Behind a toy's belly button we need one part that returns the button and closes a contact on a circuit board. Heights are from the board's front face.

The board is 1.6 thick, with two 1.6 holes, 4.4 either side of the contact pads. The button's presser, 2.4 across, stands at 4.25 at rest and moves 1.5 toward the board before the button meets its own stop. A bought carbon pill, 3 across and 0.5 thick, has to bridge the pads before that stop. The button should not rattle, and a baby should manage it with about 2 to 4 N. Lamps on the board leave a circle of 13 free. Presses come by the hundred each day, for years. Plan for 150,000 a year.

Spring, contact carrier and rattle stop can be one dome of silicone, which keeps its spring over many presses. It is pressed in a mould onto the carbon pill, so nothing has to be glued.

The dome is 4.6 high when free. The presser therefore squeezes it by 0.35 at rest, and the button cannot rattle. The pill's face is 1.45 above the board when free and 1.1 when fitted. It touches after 1.1 of travel, and the last 0.4 compresses the rubber and presses the pill onto the pads.

A sloping skirt, about 0.65 thick, joins the middle to a flat foot 11 across. The skirt buckles under the finger and pushes the button back. Its thickness sets the force, which is to be tested against the 2 to 4 N.

Two pegs, 1.5 across, drop into the board's holes and keep the pill over the pads.

Two grooves in the foot's underside, 1 wide and 0.3 deep, let the dome breathe. They run from its inner to its outer edge, a quarter turn from the pegs. Without them the foot lies flat on the board all round and covers both peg holes, so trapped air stiffens the press, and once squeezed out it leaves the dome sucked down and slow to return.

The model, in OpenSCAD:

```openscad
// Key. A silicone dome, moulded onto its carbon pill; its skirt is the belly button's spring.

$fn = 96;
eps = 0.01;

BOARD_T = 1.6;
KEY_D = 11;
KEY_H = 4.6;
KEY_PEG_X = 4.4;
KEY_PRELOAD = 0.35;
KEY_TRAVEL = 1.1;
PILL_T = 0.5;
VENT_W = 1;  // grooves under the foot
VENT_DEPTH = 0.3;

r = KEY_D / 2;
pill = KEY_PRELOAD + KEY_TRAVEL + PILL_T;

module dome() {
    rotate_extrude()
        polygon([
            [0, pill], [1.6, pill], [1.7, 2.7], [3.3, 0.6], [3.35, 0], [r, 0],
            [r, 1], [3.8, 1], [2.3, 3], [2.2, KEY_H], [0, KEY_H]
        ]);
}

module key() {
    difference() {
        union() {
            dome();
            for (s = [1, -1])
                translate([s * KEY_PEG_X, 0, -BOARD_T])
                    cylinder(d = 1.5, h = BOARD_T + eps);
        }
        // cuts both grooves, which let the air in and out
        cube([VENT_W, KEY_D + 1, 2 * VENT_DEPTH], center = true);
    }
}

key();
```
